- Frames the three lenses of a depth camera in a robot's front panel, and hides the rough opening round them.
- Datum: the middle lens; z is up.
- The panel is round, 144.4 mm in outside radius at the top of this area, and flares to 148 mm at 63 mm below the datum.
- Opening in the panel: 30 mm wide, 106 mm high, corners of 12 mm, centred on the datum.
- Lenses at z = -36, 0 and 36 mm. Each sits behind a 12 mm window whose glass lies 140 mm from the robot's axis, and must see 35 degrees to every side.
- Wiped with disinfectant; no load beyond a knock in passing.
- 100 a year, in the panel's colour.

This panel curves one way round the robot and another way up it, so a flat frame would gape. The bezel is a 3 mm layer that follows the panel's surface with 0.2 mm for adhesive. Sintering makes that double curve directly in PA12, without a tool, and the piece takes paint.

Its outline is a slot shape, 38 by 126 mm. It laps the opening by 4 mm at the sides and 10 mm at the ends, which covers the cut edge and gives the adhesive its land.

The lens holes are 26 mm. The lowest lens is the critical one, because the panel flares away from it. The lower rim of a 16 mm hole would stand about 9.5 mm in front of the glass, and 8 / 9.5 gives 40 degrees from the middle of the glass. But the lens sits behind the glass, and 35 degrees need that rim within 8 / tan 35 = 11.4 mm of it: a lens more than 1.9 mm behind the glass would lose part of its view. The lowest rim of the 26 mm holes stands 9.9 mm in front of the glass, and 35 degrees from the edge of the 12 mm window take 6 + 9.9 x 0.70 = 12.9 mm of the 13 mm radius. Webs of 10 mm remain between the holes, and at the sides their rims lie 2 mm inside the panel's opening.

The part in build123d (millimetres):

```python
"""Camera bezel. The origin lies on the robot's axis at the floor; the middle lens is at z = 566 and looks along +x."""

import functools
import math
from build123d import *

ADD, CUT, KEEP = Mode.ADD, Mode.SUBTRACT, Mode.INTERSECT


def sin(a):
    return math.sin(math.radians(a))


def cos(a):
    return math.cos(math.radians(a))


BOND = 0.1
BASE_R = 280
BELL_TURNS_Z = 150
BELL = [(140, 36), (50, 0), (380, -22), (700, -14), (80, 0), (700, -19)]  # upward: (radius, turn inward) or (length, 0)
SLOT_Z, SLOT_H, SLOT_R = 262, 26, 198
PANEL_T = 2.5
PANEL_FACE = BOND + PANEL_T
PANEL_SEAT = PANEL_FACE + 2 * BOND
CAMERA_Z = 566
LENSES = (-36, 0, 36)


def rod(d, a, b, at=((0, 0),), on=Plane.XY, mode=ADD):
    """Round bosses or holes from a to b along the plane's normal."""
    with BuildSketch(on.offset(a)) as s:
        with Locations(*at):
            Circle(d / 2)
    extrude(s.sketch, b - a, dir=on.z_dir, mode=mode)


def pad(w, h, a, b, at=((0, 0),), r=0, on=Plane.XY, mode=ADD):
    """Rectangular pads or pockets from a to b along the plane's normal."""
    with BuildSketch(on.offset(a)) as s:
        with Locations(*at):
            if 2 * r >= min(w, h):
                SlotOverall(max(w, h), min(w, h), rotation=90 * (h > w))
            elif r:
                RectangleRounded(w, h, r)
            else:
                Rectangle(w, h)
    extrude(s.sketch, b - a, dir=on.z_dir, mode=mode)


def bell_runs(off):
    r, z, a, runs = BASE_R + off, BELL_TURNS_Z, 0, []
    for size, turn in BELL:
        radius = math.copysign(size, turn) + off if turn else 0
        end = (r + radius * (cos(a + turn) - cos(a)), z + radius * (sin(a + turn) - sin(a))) if turn else (r - size * sin(a), z + size * cos(a))
        runs.append(((r, z), end, radius, a))
        (r, z), a = end, a + turn
    return runs


@functools.cache
def bell_face(off, slot=False):
    runs = bell_runs(off)
    with BuildSketch() as s:
        with BuildLine():
            for start, end, radius, _ in runs:
                RadiusArc(start, end, -radius) if radius else Line(start, end)
            Polyline(end, (0, end[1]), (0, 0), (BASE_R + off, 0), runs[0][0])
        make_face()
        if slot:
            r, low, high = SLOT_R + off, SLOT_Z + off, SLOT_Z + SLOT_H - off
            Polygon((r, low + 2), (r + 100, low - 5), (r + 100, high + 6), (r, high - 1), align=None, mode=CUT)
            fillet([v for v in s.vertices() if low - 8 < v.Y < high + 8 and v.X > r + 1], 4.5 + off)
            fillet([v for v in s.vertices() if abs(v.X - r) < 0.01], 3 - off)
    return s.sketch


def bell(outer, inner, z0, z1, start=-90, arc=180, slot=False):
    """The layer between two offsets of the skin; solid to the axis if inner is None."""
    with BuildPart() as p:
        with BuildSketch(Plane.XZ.rotated((0, 0, start))):
            add(bell_face(outer, slot))
            if inner is not None:
                add(bell_face(inner, slot), mode=CUT)
            with Locations((0, (z0 + z1) / 2)):
                Rectangle(3 * BASE_R, z1 - z0, mode=KEEP)
        revolve(axis=Axis.Z, revolution_arc=arc)
    return p.part


def window(size, way, r=8, mode=CUT):
    pad(size[0], size[1], 0, way * BASE_R, [(0, size[2])], r, Plane.YZ, mode)


with BuildPart() as p:
    add(bell(PANEL_SEAT + 3, PANEL_SEAT, CAMERA_Z - 70, CAMERA_Z + 70, -20, 40))
    window((38, 126, CAMERA_Z), 1, 19, KEEP)
    rod(26, 0, BASE_R, [(0, CAMERA_Z + z) for z in LENSES], Plane.YZ, CUT)  # clears 35 degrees from the edge of each 12 mm window

result = p.part
```
